A 96 mm stator stack for an eight-pole servo motor is built from identical sheets. At 2,500 rpm its field alternates at 167 Hz. Please design the sheet.

- The stack is shrunk into an aluminium housing with a 122 mm bore and needs 0.09 mm of interference. Along the middle 48 mm the bore has a relief 0.1 mm deep, filled with retaining compound, which holds the stack when the housing is hot.
- The rotor is 78.2 mm across and needs at least 0.8 mm of air all round.
- Twelve coils, one to a tooth, each of 21 turns of two 0.95 mm wires. A winding needle enters each slot through its mouth and needs 3 mm.
- Slots are lined with 0.25 mm film.
- The sheets are joined into a stack by four straight weld seams, which must not stand out beyond the outside diameter.
- Peak torque on the whole stack is 30 N m.
- 192 sheets per motor, 1,920,000 a year.

Nearly two million sheets a year call for a progressive die. M400-50A, 0.5 mm thick, is electrical steel made to keep losses low in an alternating field; 192 sheets make 96 mm.

The outside is 122.09 mm for the shrink fit, and the 80 mm bore leaves 0.9 mm to the rotor. Aluminium outgrows steel by about 0.0014 mm per °C on this diameter, so the fit lets go when housing and stack are some 65 °C above room temperature; from there the compound alone carries the torque. Slot mouths are 3 mm, just what the needle needs.

Teeth are 10.5 mm wide. Each tooth's flux splits two ways in the ring behind it, but not always evenly: with three teeth to two poles, the ring's peak is 0.58 of a tooth's. So the ring needs at least 6.1 mm; it has 6.3 mm at the slots' outer corners. That leaves about 180 mm² of slot for 84 wires, which hold 60 mm² of copper.

Tooth tips are 1.2 mm thick at the mouth. Four round notches, 1.2 mm deep, take the weld seams below the outside diameter. They lie behind teeth, where the iron is deepest.

The model, in CadQuery:

```python
"""Stator lamination."""

import math
import cadquery as cq

STATOR_D = 122
LAMINATION_T = 0.5
SLOTS, STATOR_BORE, TOOTH_W, TOOTH_NECK, SLOT_BOTTOM, SLOT_MOUTH, TIP_T = 12, 80, 10.5, 42.6, 54, 3, 1.2
SLOT_R, SHRINK_FIT, WELD_NOTCH = 0.5, 0.09, 2.4


def slope(angle):
    return math.tan(math.radians(angle))


def turned(point, angle):
    c, s = math.cos(math.radians(angle)), math.sin(math.radians(angle))
    return (point[0] * c - point[1] * s, point[0] * s + point[1] * c)


def slot_outline():
    """The slot on +x: mouth, back of the tooth's tip, flank and floor."""
    half = 180 / SLOTS
    neck = turned((TOOTH_NECK, -TOOTH_W / 2), half)
    corner = (SLOT_BOTTOM, neck[1] + (SLOT_BOTTOM - neck[0]) * slope(half))
    side = [(STATOR_BORE / 2 - 2, SLOT_MOUTH / 2), (STATOR_BORE / 2 + TIP_T, SLOT_MOUTH / 2), neck, corner]
    return [*side, *[(x, -y) for x, y in side[::-1]]]


TIP_BACK = STATOR_BORE / 2 + TIP_T

slot = (
    cq.Workplane("XY")
    .polyline(slot_outline())
    .close()
    .extrude(LAMINATION_T)
    .edges("|Z")
    .filter(lambda e: abs(e.Center().x - TIP_BACK) < 0.1)
    .fillet(0.3)
    .edges("|Z")
    .filter(lambda e: e.Center().x > TIP_BACK + 0.5)
    .fillet(SLOT_R)
)

lamination = (
    cq.Workplane("XY")
    .circle((STATOR_D + SHRINK_FIT) / 2)
    .circle(STATOR_BORE / 2)
    .extrude(LAMINATION_T)
)
for k in range(SLOTS):
    lamination = lamination.cut(slot.rotate((0, 0, 0), (0, 0, 1), (k + 0.5) * 360 / SLOTS))

weld_notches = (
    cq.Workplane("XY")
    .polarArray(STATOR_D / 2, 360 / SLOTS, 360, 4)
    .circle(WELD_NOTCH / 2)  # the stack's four weld seams lie in these
    .extrude(LAMINATION_T)
)

result = lamination.cut(weld_notches)
```
